We need the rotating lid of an outrunner motor, which joins magnet ring, shaft and propeller. Heights are from the arm's axis, on the rotor's axis.

The magnet ring is 85.6 mm inside and 88 mm outside, and its top is at 41.5 mm. The coils reach up to 42 mm within a radius of 39 mm; the fixed bearing tower ends at 39.5 mm. The shaft has a 15 mm seat, and a 19 mm head that rests on your top face at 55 mm. The propeller's hub sits on that face too, held by four M4 screws on a 30 mm circle. Its blade nuts and bolts come down to 48 mm, between radii of 30 and 40 mm.

It turns at up to 5800 rpm, with 145 N of thrust and 5 N m. The motor runs hot, so the lid should move air through the coils while keeping rain off from above. Yearly need: 1,200.

Three jobs meet here: carrying torque, seating the propeller and moving air. I turn the bell from 7075 and then mill the air ways.

A 40 mm boss, 10 mm deep, holds the pressed shaft and four M4 threads, with 3 mm of metal outside them. Thrust lifts the bell against the shaft's head, so the press fit doesn't carry it alone. Outside the boss the lid slopes from 47.5 to 46 mm, under the blade nuts.

The lid has no air openings on top. Below it, twelve ways 14 mm wide run out to the rim and leave vanes between them, 1 mm above the coils. The outlets are 3.5 mm high over the magnet ring: 12 x 14 x 3.5 = 588 mm².

The vanes end in twelve feet that fit inside the ring for bonding. At peak torque they share 5/0.043 = 116 N.

The model, in build123d:

```python
"""Bell. The vanes between its air ways end in the feet that are bonded into the magnet ring."""

import math
from build123d import *

LEAD_IN = 0.5
POD_R = 44
BEARING_W = 8
BEARING_Z = [9, 31.5]
TOWER_TOP = BEARING_Z[1] + BEARING_W
STATOR_Z = 14
STATOR_H = 25
COIL_END = 3
RING_TOP = 41.5
RING_ID = 85.6
BELL_UNDER, BELL_EDGE, BELL_RIM, BELL_CONE, BELL_TOP, BELL_BOSS_D = 45, 46, 46.4, 47.5, 55, 40
FAN_WAYS, FAN_WAY_W, FAN_EYE_D, VANE_UNDER = 12, 14, 62, STATOR_Z + STATOR_H + COIL_END + 1
SHAFT_SEAT_D = 15
PROP_PCD = 30
UP, DOWN = (0, 0, 1), (0, 0, -1)
UNDER = (Align.CENTER, Align.CENTER, Align.MAX)


def turned(point, angle):
    """The point, turned about z."""
    c, s = math.cos(math.radians(angle)), math.sin(math.radians(angle))
    return (point[0] * c - point[1] * s, point[0] * s + point[1] * c, *point[2:])


def ring(radius, angles):
    return [turned((radius, 0), a) for a in angles]


def square_pattern(pcd):
    return ring(pcd / 2, [45, 135, 225, 315])


def outline(points):
    """A face through corners (x, y), or (x, y, radius) where they are rounded."""
    corners, ends, edges = [Vector(p[0], p[1]) for p in points], [], []
    for k, (p, at) in enumerate(zip(points, corners)):
        a, b = (corners[k - 1] - at).normalized(), (corners[(k + 1) % len(points)] - at).normalized()
        radius, half = p[2] if len(p) > 2 else 0, math.radians(a.get_angle(b)) / 2
        ends.append((at + a * (radius / math.tan(half)), at + (a + b).normalized() * (radius / math.sin(half) - radius) if radius else None, at + b * (radius / math.tan(half))))
    for k, (start, middle, end) in enumerate(ends):
        if (start - ends[k - 1][2]).length > 1e-5:
            edges.append(Edge.make_line(ends[k - 1][2], start))
        if middle is not None:
            edges.append(Edge.make_three_point_arc(start, middle, end))
    face = Face(Wire(edges))
    return face if face.normal_at().Z > 0 else -face


def aim(point, way):
    """A place whose z axis points that way."""
    return Plane(origin=point, z_dir=way).location


def drill(points, way, d, depth):
    """Holes in the part that is being built, from faces that look that way."""
    with Locations(*[aim(p, way) for p in points]):
        Cylinder(d / 2, depth, align=UNDER, mode=Mode.SUBTRACT)


def lead_in(point, way, d, size=LEAD_IN):
    with Locations(aim(point, way)):
        Cone(d / 2 - size, d / 2 + size, 2 * size, align=UNDER, mode=Mode.SUBTRACT)


def at_height(points, z):
    return [(p[0], p[1], z) for p in points]


def round_part(profile):
    """A solid turned about z from corners (radius, z)."""
    with BuildPart() as part:
        revolve(Plane.XZ * outline(profile), Axis.Z)
    return part.part


BELL_SPIGOT_R, BELL_ROOM_D = RING_ID / 2 - 0.03, 82
BELL_OUTSIDE = [(BELL_SPIGOT_R - 0.3, TOWER_TOP), (BELL_SPIGOT_R, TOWER_TOP + 0.3), (BELL_SPIGOT_R, RING_TOP), (POD_R, RING_TOP), (POD_R, BELL_EDGE), (POD_R - 4, BELL_RIM),
                (BELL_BOSS_D / 2, BELL_CONE), (BELL_BOSS_D / 2, BELL_TOP - 0.5), (BELL_BOSS_D / 2 - 0.5, BELL_TOP)]

with BuildPart() as bell:
    add(round_part([(0, TOWER_TOP), *BELL_OUTSIDE, (0, BELL_TOP)]))
    drill([(0, 0, TOWER_TOP)], DOWN, BELL_ROOM_D, VANE_UNDER - TOWER_TOP)
    drill([(0, 0, TOWER_TOP)], DOWN, FAN_EYE_D, BELL_UNDER - TOWER_TOP)
    with Locations((0, 0, BELL_UNDER)), PolarLocations(FAN_EYE_D / 2, FAN_WAYS):
        Box(FAN_EYE_D / 2, FAN_WAY_W, BELL_UNDER - TOWER_TOP, align=UNDER, mode=Mode.SUBTRACT)
    drill([(0, 0, BELL_TOP)], UP, SHAFT_SEAT_D, BELL_TOP - TOWER_TOP)
    lead_in((0, 0, BELL_TOP), UP, SHAFT_SEAT_D)
    drill(at_height(square_pattern(PROP_PCD), BELL_TOP), UP, 4, BELL_TOP - BELL_UNDER)

result = bell.part
```
